- Finger wheel at the bottom of a levelling foot. A bench balance has two, so 6,000 a year.
- Datum: the bench, on the foot's axis, with the foot in mid-range.
- It turns an M6 x 30 hexagon screw that points upward; the head is 10 mm across flats and 4 mm high.
- The screw runs in a threaded boss of the balance's base, whose underside is 22 mm above the bench and whose thread is 18 mm long.
- Travel: 5 mm up and down. A bench 1° out of true needs 3.7 mm, as the fixed foot is 213 mm away.
- The balance's side is 21 mm from the axis, and the wheel stays under it.
- Load: about 33 N, a third of the balance's 38 N plus a 20 N hand right over this foot. Turning torque is estimated at 30 N mm, with no hand on the balance.
- Wiped with 70% ethanol.

Two fingers must turn the foot under the balance's weight, so the wheel is 29 mm across: 30 N mm / 14.5 mm is about 2 N at the rim. Thirty flutes, some 0.65 mm deep, give grip.

I mould it in polypropylene straight over the screw. The hexagon head is locked in the plastic and cannot slip round.

In ABS the wheel might not survive its wiping. ABS shrinks by about 0.5% as it cools and the steel holds it back, so the hub would stay stretched round the shank, and ethanol can crack ABS in that state. Polypropylene shrinks more, by about 1.5%, and is stretched too, but ethanol does not crack it. The mould is cut larger to allow for that shrinkage.

- **Hub:** its top is at 17 mm, which leaves the 5 mm of upward travel below the boss and then acts as the stop. It surrounds 10.5 mm of the shank.
- **Screw height:** the shank starts at 6.5 mm and ends at 36.5 mm, so 14.5 mm sits in the boss. With the foot 5 mm out, 9.5 mm is still engaged.
- **Pad:** 15 mm across, with 2.5 mm of polypropylene under the head, so no steel touches the bench.
- **Underside:** a ring-shaped hollow between pad and rim keeps the plastic about 2 to 3 mm thick.

The model, in FreeCAD:

```python
"""Foot wheel."""

from math import cos, pi, radians, sin, tan

import FreeCAD as App
import Part
from FreeCAD import Vector

WHEEL_D = 29
WHEEL_Z = (4.5, 10)
FLUTES = 30
HUB_Z = 17
STUD_Z = 6.5


def turned(*profile):
    """A body of revolution about z from (r, z) corners."""
    points = [Vector(x, 0, z) for x, z in profile]
    face = Part.Face(Part.makePolygon(points + points[:1]))
    return face.revolve(Vector(0, 0, 0), Vector(0, 0, 1), 360)


def make_foot_stud():  # M6 x 30, its head moulded into the wheel
    corner = 5 / cos(pi / 6)
    points = [Vector(corner * cos(i * pi / 3), corner * sin(i * pi / 3), 0) for i in range(6)]
    head = Part.Face(Part.makePolygon(points + points[:1])).extrude(Vector(0, 0, 4))
    shank = Part.makeCylinder(3, 30, Vector(0, 0, -30))
    return head.fuse(shank)


STUD = App.Placement(Vector(0, 0, STUD_Z), App.Rotation(Vector(1, 0, 0), 180))

# Polypropylene, as ethanol can crack ABS that is stretched round steel
r, (low, high) = WHEEL_D / 2, WHEEL_Z
wheel = turned((0, 0), (7.6, 0), (8.3, high - 2.5), (r - 2.6, high - 2.5), (r - 2.4, low), (r, low), (r - 0.15, high - 0.5),
               (r - 0.6, high), (6, high), (5.8, HUB_Z), (0, HUB_Z))

flute = Part.makeCone(1.7 / 2, 1.7 / 2 + (high - low) * tan(radians(1.5)), high - low, Vector(r + 0.2, 0, low))
flutes = [flute.rotated(Vector(0, 0, 0), Vector(0, 0, 1), i * 360 / FLUTES) for i in range(FLUTES)]
wheel = wheel.cut(flutes)
wheel = wheel.cut(make_foot_stud().transformed(STUD.toMatrix()))

result = wheel.removeSplitter()
Part.show(result)
```
